Seal the seam between a servo motor's rear bracket and its encoder cover against dust and water jets, up to about 85 °C. Coordinates are from the motor axis, y up.

Both faces are 80 mm squares. Each corner is relieved from (40, 23) through (27.5, 27.5), radius 5.5, to (23, 40). On top stands a cable block 24 wide, up to y 51. The room inside has its walls at ±37; round each screw they step in through (37, 14), (31, 15.5) and (29.2, 22.2), and the same with x and y exchanged.

A rubber cable bush fills a 9 mm wide passage from the room up through the block. Its pocket is 17.6 wide, from y 40.2 to 47.8.

Hard stops 6 mm across at (±35, ±19.5) hold the faces 0.9 mm apart. The top edge has no screw and may lift by 0.17 mm. Yearly need: 20,000.

With the gap fixed at 0.9 mm, thickness is the main choice. Closed-cell EPDM foam 1.5 mm thick is squeezed by 0.6 / 1.5 = 40%. Where the top edge lifts by 0.17 mm, it still keeps 29%. A solid rubber sheet would need far more force than an edge without screws can give.

The gasket is one flat band, cut in a single stroke of a steel-rule die. It follows the outer edge and the room, about 3 mm wide along the flats. At the top it doesn't close: its two ends run up either side of the cable bush, round the pocket, to the top of the block. The bush seals the passage between them.

Four 6 mm holes fit over the stops and also locate the gasket during assembly. About 1.9 mm of foam remains round each hole, so the screws lie within the seal and need no seals of their own.

CAD program (build123d, mm):

```python
"""Cover gasket."""

import math
from build123d import *

SIDE = 80
FLAT = 46  # what the corner reliefs leave of each side
RELIEF_ROOT, RELIEF_R = 27.5, 5.5  # room for the head of an M6 cap screw
EDGE_R = 1
WALL = 3  # of bracket and cover
SHOULDER_NEAR, SHOULDER_FAR = 19.5, 35  # screws stand in the shoulders beside the reliefs
BOLT_PLACES = [(i * SHOULDER_NEAR, j * SHOULDER_FAR) for i, j in ((1, 1), (-1, 1), (-1, -1), (1, -1))]
COVER_SCREW_PLACES = [(y, x) for x, y in BOLT_PLACES]
BLOCK_W = 24
BLOCK_H = 11
BLOCK_R = 0.8
BLOCK_FILLET = 1.2
BUSH_D = 9
WING_W = 17.6
WING_FROM = 40.2
WING_TO = 47.8
GASKET_T = 1.5
STANDOFF_D = 6


def turned_by(point, degrees):
    c, s = math.cos(math.radians(degrees)), math.sin(math.radians(degrees))
    return (point[0] * c - point[1] * s, point[0] * s + point[1] * c)


def rounded_outline(corners):
    """A polygon through corners (x, y) or (x, y, radius), listed anticlockwise."""
    with BuildSketch() as outline:
        Polygon(*[c[:2] for c in corners], align=None)
        for radius in sorted({c[2] for c in corners if len(c) == 3}):
            places = [c[:2] for c in corners if c[2:] == (radius,)]
            fillet(outline.vertices().filter_by(lambda v: any(math.dist((v.X, v.Y), p) < 0.001 for p in places)), radius)
    return outline.sketch


def four_corners(corner):
    return [(*turned_by(c, 90 * k), *c[2:]) for k in range(4) for c in corner]


BODY_CORNERS = four_corners([(SIDE / 2, FLAT / 2, EDGE_R), (RELIEF_ROOT, RELIEF_ROOT, RELIEF_R), (FLAT / 2, SIDE / 2, EDGE_R)])
ROOM_SHOULDER = [(SIDE / 2 - WALL, 14, 1.5), (31, 15.5, 3), (29.2, 22.2, 1.5)]  # round a screw
ROOM_CORNERS = four_corners(ROOM_SHOULDER + [(y, x, r) for x, y, r in ROOM_SHOULDER[::-1]])


def gasket_corners():
    """One band round the encoder's room and up both sides of the lead's bush."""
    top, gap, room = SIDE / 2 + BLOCK_H, BUSH_D / 2, SIDE / 2 - WALL - 0.1
    outer = [(-gap, top), (-BLOCK_W / 2, top, BLOCK_R), (-BLOCK_W / 2, SIDE / 2, BLOCK_FILLET)]
    inner = [(-gap, room), (-gap, WING_FROM), (-WING_W / 2, WING_FROM, 1), (-WING_W / 2, WING_TO, 1), (-gap, WING_TO)]
    shrunk = [(x * room / (room + 0.1), y * room / (room + 0.1), r) for x, y, r in ROOM_CORNERS]
    other = lambda side: [(-c[0], *c[1:]) for c in side[::-1]]
    return outer + BODY_CORNERS[3:] + BODY_CORNERS[:3] + other(outer) + other(inner) + (shrunk[6:] + shrunk[:6])[::-1] + inner


with BuildPart() as gasket:
    extrude(rounded_outline(gasket_corners()), amount=GASKET_T)
    with Locations(*COVER_SCREW_PLACES):
        Hole(STANDOFF_D / 2)

result = gasket.part
```
